To drop bait from a drone, a servo pushes a hinged arm down between two sprung balls. Design the piece on the servo that does the pushing. The datum is the servo's axis, which lies level.
- Spline: 4.8 mm, 21 teeth, 3 mm long, with an M2 thread in its end. The servo gives 0.33 N m continuously and 1 N m at stall.
- Arm: its top edge, 3 mm thick, is level and 20.5 mm below the axis.
- Balls: 6 mm, with centres 25.5 mm straight below the axis and a gap of 1.6 mm between them.
- The arm must go down at least 7 mm there. It resists with 27 N at first, falling to friction alone after 2 mm. Friction may double the effort. The springs can be wound in until it resists with 36 N, and salt dried on the arm may then make the effort 3.4 times as great.
- The slot above the balls is 3.2 mm wide. Toward the arm's hinge it runs 26.5 mm from the plumb line through the axis. The other way it ends after 4.5 mm at a wall 3.7 mm thick, whose underside is 15.5 mm below the axis; under the wall the way is open.
- Wet, salty and sandy. 2,000 a year.

The arm resists most at the start, so the piece is a cam that starts with the shortest lever. Its curved sole, of 67 mm radius, first touches the arm about 4 mm from the plumb line through the axis. The lever grows to about 14 mm only as the arm passes the balls' widest line and their push ends. Without friction the torque peaks near 0.165 N m, so even doubled it only just reaches the continuous rating, and for a moment. With the springs fully in it peaks near 0.165 x 36 / 27 = 0.22 N m, and dried salt makes that 0.75 N m: over twice the continuous rating, though still below the stall torque of 1 N m.

Soon after, a rounded nose takes over, 26.8 mm from the axis. After a turn of 50 degrees it reaches 28.2 mm down and has pushed the arm 7.7 mm. By then the sole's heel has swung out under the wall at the slot's end, and the hollow behind the sole clears that wall's outer edge by only about 0.07 mm, less than moulded parts vary. So the servo must be set to stop after 40 degrees. The gap is then about 0.35 mm, and the nose, 7.4 mm nearer the hinge than the balls are, has pushed the arm 6.8 mm. At the balls, 75.5 mm from the hinge, that is 6.8 x 75.5 / 68.1 = 7.5 mm, still more than the 7 mm needed.

The nose must follow the arm between the balls, so the rim is 1.3 mm thick, with 0.15 mm to each ball. Within 23 mm of the axis it thickens to 2.4 mm for stiffness. Glass-filled nylon is moulded with the spline's socket in one piece and doesn't corrode.

The model, in CadQuery:

```python
"""Finger. z = 0 on top of the servo's spline, x plumb down. A cam: its sole rolls on the arm right over the balls, where it has most
leverage while they hold hardest, and its nose then follows the arm through them."""

import math
import cadquery as cq


def sin(a):
    return math.sin(math.radians(a))


def cos(a):
    return math.cos(math.radians(a))


def polar(r, a):
    return cq.Vector(r * cos(a), r * sin(a))


SPLINE_D = 4.8
ASSIST_TOP = -57.5
FINGER_Z, FINGER_T, FINGER_RIM, FINGER_WEB, FINGER_GAP = -37, 2.4, 1.3, 23, 0.15  # its rim is thinner than the gap between the balls
FINGER_L = 26.8
FINGER_REST = 56
FINGER_NOSE = 1.5


def serration(grow=0):
    """The servo's 21-tooth output spline."""
    teeth = [polar(SPLINE_D / 2 + grow - 0.2 * (k % 2), k * 180 / 21) for k in range(42)]
    return cq.Workplane("XY").polyline(teeth).close()


HORN_T = 1.7
HORN_SOCKET = 2.6

reach, nose = FINGER_Z - ASSIST_TOP - FINGER_GAP, polar(FINGER_L, FINGER_REST)
sole = ((reach - nose.x) ** 2 + nose.y ** 2 - FINGER_NOSE ** 2) / (2 * (reach - nose.x - FINGER_NOSE))
centre = cq.Vector(reach - sole, 0)
toe, heel = centre + (nose - centre).normalized() * sole, centre + polar(sole, 2.5)
middle = centre + ((heel + toe) * 0.5 - centre).normalized() * sole

# the back's straight edge leaves the round nose where it crosses it for the second time
brow = nose + polar(FINGER_NOSE, 150)
back = (cq.Vector(9.6, 13.4) - brow).normalized()
nape = brow + back * (2 * (nose - brow).dot(back))


def outline(z):
    return (
        cq.Workplane("XY", origin=(0, 0, z))
        .moveTo(heel.x, heel.y)
        .threePointArc(middle, toe)
        .threePointArc(nose + polar(FINGER_NOSE, 90), nape)
        .polyline(
            [(9.6, 13.4), (5.8, 8.1), (0, 3.2), (3, -2), (13.2, 9.9), (14.6, 10.6), (17.8, 3)],
            includeCurrent=True,
        )
        .close()
    )


rim = outline(HORN_T - FINGER_T / 2).extrude(FINGER_RIM / 2, both=True)
web = outline(HORN_T - FINGER_T).extrude(FINGER_T).intersect(
    cq.Workplane("XY", origin=(0, 0, HORN_T - FINGER_T)).circle(FINGER_WEB).extrude(FINGER_T)
)
hub = cq.Workplane("XY", origin=(0, 0, -HORN_SOCKET))

finger = (
    rim.union(web)
    .union(hub.circle(4).extrude(HORN_SOCKET + HORN_T))
    .cut(serration(0.02).extrude(-HORN_SOCKET))
    .cut(hub.circle(1.1).extrude(HORN_SOCKET + HORN_T))
)

result = finger
```
